An electrician opens this lid to reach the wiring in a motor's connector box. Datum: the middle of the box's foot; x points to the shaft end, z up.

- The box is 62 square at z = 0 and tapers by 0.7 degrees a side. Its corners are recessed by 9.
- Its rim is a plane sloped 30 degrees through z = 25, high at -x. A gasket on it, 3.3 wide, needs an even gap of 1.15. It bends inward round each screw, as far as y = ±18.15, so that the screws stay outside the seal.
- Two upright M4 screws at (0, ±25), heads 7 across and 4 high. Each passes a steel bush 7 across, whose level top is at z = 31.5. The screws pull about 2.5 kN each.
- The lid may not slide down the slope as it is tightened.
- The machine leaves room up to z = 59.
- Coolant spray, IP65. One a motor, 3,000 a year.

The lid continues the box's tapered, scalloped sides, which a die casting in A380 does without milling. The die parts along the sloped joint, and that face is then machined flat.

- Upright screws on a 30 degree slope would push the lid downhill. So it rests on the bushes' level tops at z = 31.5, and its 7.1 mm holes fit round them with 0.1 play, which epoxy fills. A fixture with the box's two holes keeps the bushes upright while it sets, and their tops stay dry. In the box they have 0.1 play too. The bushes take the screws' force and set the gasket's gap.
- The top is at z = 45 and 2.5 thick. Counterbores of 7.6 x 7 sink the heads 3 below it.
- Closed, the lid stays 14 under the machine's limit, and it can be opened there. Loose bushes and 30 mm screws would prevent that: when the tips leave the bushes, the heads reach 31.5 + 30 + 4 = 65.5, which is 6.5 too high. So the bushes are bonded into the lid and come off with it, and the deep counterbores suit shorter screws. The motor's designer is asked for M4 x 25 instead of M4 x 30, and to fit the bushes with the lid.
- The screws' tips are at 45 - 7 - 25 = 13. The box's thread starts under the bushes, at 31.5 - 12 = 19.5, so 6.5 of it holds, or 1.6 diameters. When the screws leave it their heads reach 19.5 + 25 + 4 = 48.5. That leaves 10.5 for the key, so the electrician needs a 3 mm hex key with its short arm cut to 10. Then the lid is lifted by 12, screws and all. Its top is at 57 and the tips are at 25, clear of the rim and gasket, which reach 23.8 in their way, and it slides off toward +x.
- It is hollow, with a boss round each screw that matches the gasket's inward bend.
- Three upper edges are bevelled. The fourth, at -x, has no height for it: the slope leaves only about 1 mm of metal there, so it must be handled with care.

The part in FreeCAD (millimetres):

```python
"""Box lid."""

import FreeCAD as App
import Part
from FreeCAD import Vector
from math import asin, cos, degrees, radians, sin, sqrt, tan

STOCK = 0.5  # on the faces of castings that are machined
ROOM_DRAFT = 1.5
BOX = 62
BOX_H = 45
BOX_DRAFT = 0.7
BOX_WALL = 3.5
LID_T = 2.5
FOOT_H, FOOT_R = 5.5, 3
SCALLOP, SCALLOP_R = 9, 5
JOINT_H, JOINT_ANGLE = 25, 30
GASKET_GAP = 1.15
LID_CHAMFER = 2.5
LID_SCREW_Y, LID_SINK_D = 25, 7.6
LID_SINK = 7  # deep, so that 25 mm screws do and the lid can be opened under the machine
LID_BOSS_D = 13
BUSH, BUSH_SEAT, BUSH_HOLE = (4.2, 7, 12), 19.5, 7.1  # round each lid screw, between level seats; bonded into the lid, it locates the lid and sets the gap
M4_HOLE = 4.5


def slope(angle):
    return tan(radians(angle))


def polar(r, angle):
    return r * cos(radians(angle)), r * sin(radians(angle))


def grid(along, across):
    return [(i * along / 2, j * across / 2) for i, j in ((-1, -1), (1, -1), (1, 1), (-1, 1))]


LID_SCREWS = [(0, -LID_SCREW_Y), (0, LID_SCREW_Y)]


def outline(arcs, z, inset=0):
    """A closed wire of arcs (x, y, radius, start, end) joined by lines, moved inwards by inset."""
    curves = []
    for x, y, radius, start, end in arcs:
        r = radius - inset if end > start else radius + inset
        curves.append([Vector(x, y, z) + Vector(*polar(r, a), 0) for a in (start, (start + end) / 2, end)])
    edges = []
    for points, following in zip(curves, curves[1:] + curves[:1]):
        edges.append(Part.Arc(*points).toShape())
        if (following[0] - points[2]).Length > 1e-6:
            edges.append(Part.LineSegment(points[2], following[0]).toShape())
    return Part.Wire(edges)


def tapered(arcs, z, height, angle):
    """A solid upwards from the outline at z, narrowing by angle."""
    return Part.makeLoft([outline(arcs, z), outline(arcs, z + height, height * slope(angle))], True, True)


def rounded_square(x, y, half, radius):
    c = half - radius
    return [(x + i * c, y + j * c, radius, a, a + 90)
            for i, j, a in ((1, 1, 0), (-1, 1, 90), (-1, -1, 180), (1, -1, 270))]


def box_room_arcs():
    """Inside of the box and its lid, with bosses for the lid's screws."""
    half = BOX / 2 - BOX_WALL
    flat = half - SCALLOP
    r, recess_r, boss_r = 2, SCALLOP_R + 1, LID_BOSS_D / 2
    recess = flat + recess_r
    # the roundings between the bosses and the wall
    rise = half - r - LID_SCREW_Y
    side = sqrt((boss_r + r) ** 2 - rise ** 2)
    a = degrees(asin(rise / (boss_r + r)))
    arcs = [
        (half - r, flat - r, r, 0, 90),
        (recess, recess, recess_r, -90, -180),
        (flat - r, half - r, r, 0, 90),
        (side, half - r, r, 90, 180 + a),
        (0, LID_SCREW_Y, boss_r, a, -180 - a),
        (-side, half - r, r, -a, 90),
        (r - flat, half - r, r, 90, 180),
        (-recess, recess, recess_r, 0, -90),
        (r - half, flat - r, r, 90, 180),
    ]
    return arcs + [(-x, -y, radius, start + 180, end + 180) for x, y, radius, start, end in arcs]


def pocket(arcs, z, depth, angle, radius):
    """A cored pocket along z from the outline, with draft and a rounded floor."""
    core = tapered(arcs, z, depth, angle)
    return core.makeFillet(radius, [e for e in core.Edges if e.CenterOfMass.z > z + depth - 0.01])


def above_joint(lift=0):
    """The space above the slanted joint between box and lid, or above a plane parallel to it."""
    space = Part.makeBox(2 * BOX, 2 * BOX, BOX, Vector(-BOX, -BOX, lift))
    place = App.Placement(Vector(0, 0, JOINT_H), App.Rotation(Vector(0, 1, 0), JOINT_ANGLE))
    return space.transformed(place.toMatrix())


def box_block():
    """Box and lid in one, with scalloped corners above the foot."""
    block = tapered(rounded_square(0, 0, BOX / 2, FOOT_R), -STOCK, BOX_H + STOCK, BOX_DRAFT)
    for x, y in grid(BOX, BOX):
        block = block.cut(tapered(rounded_square(x, y, SCALLOP, SCALLOP_R), FOOT_H, BOX_H, -BOX_DRAFT))
    return block


BUSH_TOP = BUSH_SEAT + BUSH[2]

# In the box's coordinates; parted along the joint.
lid = box_block().common(above_joint(GASKET_GAP))

edge = BOX / 2 - BOX_H * slope(BOX_DRAFT) - LID_CHAMFER
bevel = [(edge, BOX_H), (edge + 2 * LID_CHAMFER, BOX_H - 2 * LID_CHAMFER), (edge + 2 * LID_CHAMFER, BOX_H)]
profile = Part.Face(Part.makePolygon([Vector(x, -BOX, z) for x, z in bevel + bevel[:1]]))
prism = profile.extrude(Vector(0, 2 * BOX, 0))
for angle in (-90, 0, 90):
    lid = lid.cut(prism.rotated(Vector(0, 0, 0), Vector(0, 0, 1), angle))

# The hollow of the lid, and the holes of its screws and bushes
lid = lid.cut(pocket(box_room_arcs(), FOOT_H, BOX_H - LID_T - FOOT_H, ROOM_DRAFT, 0.8))
low, seat = BUSH_TOP - STOCK, BOX_H - LID_SINK
for x, y in LID_SCREWS:
    lid = lid.cut(Part.makeCone(M4_HOLE / 2 + (seat - low) * slope(ROOM_DRAFT), M4_HOLE / 2, seat - low, Vector(x, y, low)))
    lid = lid.cut(Part.makeCone(LID_SINK_D / 2, LID_SINK_D / 2 + 0.3, LID_SINK, Vector(x, y, seat)))
    lid = lid.cut(Part.makeCylinder(BUSH_HOLE / 2, BUSH[2], Vector(x, y, BUSH_SEAT)))

result = lid
Part.show(result)
```
